At the front of a bench robot, the mains switch and a socket for a hand control sit behind a window in a cast nose. This part holds them.

Datum: the window's middle, seen from the front; x right, z up, mm.

- The window is 118 x 32. The part closes it from behind, on a flat seat with M3 threads at (±45,±22).
- Rocker switch at (-35,0): body 30 x 22, snaps in; its catches fit a 1.5 mm panel.
- Nine-pin D-sub socket at (36,0), with screws 25 apart.
- A finger presses the rocker many times a day.
- The part carries mains equipment, so an M4 earth tag needs a place on its rear, with nothing to see from the front.
- 300 a year, indoors.

The rocker's catches fix the sheet at 1.5 mm. At that thickness steel bends a third as much as aluminium under a finger, so it is DC01, laser cut flat and painted.

The outline is 126 x 56 with 3 mm corners. That overlaps the window by 4 mm at the ends and 12 mm above and below, which leaves room for the four 3.4 mm screw holes outside the opening.

The rocker's cut-out is 30.2 x 22.2, 0.1 mm of room a side. The socket gets an 18.5 x 10 opening with a 3.2 mm hole at each end.

A 4 mm hole for a pressed-in earth stud lies 20 mm above the middle. The window's edge is at 16 mm, so the casting hides it. Round the hole the rear is masked from paint, 12 mm across, so that the tag bears on bare steel.

The model, in FreeCAD:

```python
"""Switch plate, in the robot's frame: x right, y to the rear, z up.

The window's middle is at x = 182, z = 58, and the plate's front face at y = 10.
"""

import FreeCAD as App
import Part
from FreeCAD import Vector

FRONT = Vector(0, -1, 0)
CLEAR = {3: 3.4, 4: 4.5, 5: 5.5, 6: 6.6, 8: 9}
SHEET = 1.5


def grid(xs, ys, zs=(0,)):
    return [(x, y, z) for x in xs for y in ys for z in zs]


def pair(half, middle=0):
    return (middle - half, middle + half)


RECESS_AT = (182, 58)
RECESS_D = 10
ROCKER_X = 147
PENDANT_X = 218
DSUB_9 = 25
SWITCH_PLATE = (126, 56)
SWITCH_HOLES = grid(pair(45, RECESS_AT[0]), [RECESS_D], pair(22, RECESS_AT[1]))
SWITCH_EARTH_Z = RECESS_AT[1] + 20
STUD_HOLE = 4


def block(x, z, width, height, radius=0):
    """Block as thick as the sheet, centred on x, z, with its corners rounded."""
    corner = Vector(x - width / 2, RECESS_D, z - height / 2)
    box = Part.makeBox(width, SHEET, height, corner)
    if radius:
        corners = [e for e in box.Edges if e.BoundBox.YLength > SHEET / 2]
        box = box.makeFillet(radius, corners)
    return box


def drilled(points, way, d, depth):
    """Holes that open toward way."""
    return [Part.makeCylinder(d / 2, depth, Vector(*p), way * -1) for p in points]


def dsub_cutout(x, z, span):
    """Panel opening of a D-sub socket."""
    screws = grid(pair(span / 2, x), [RECESS_D], [z])
    return [block(x, z, span - 6.5, 10, 2)] + drilled(screws, FRONT, 3.2, SHEET)


plate = block(*RECESS_AT, *SWITCH_PLATE, 3)

cuts = [block(ROCKER_X, RECESS_AT[1], 30.2, 22.2)]
cuts += dsub_cutout(PENDANT_X, RECESS_AT[1], DSUB_9)
cuts += drilled([(RECESS_AT[0], RECESS_D, SWITCH_EARTH_Z)], FRONT, STUD_HOLE, SHEET)  # earth stud
cuts += drilled(SWITCH_HOLES, FRONT, CLEAR[3], SHEET)

result = plate.cut(cuts)
Part.show(result)
```
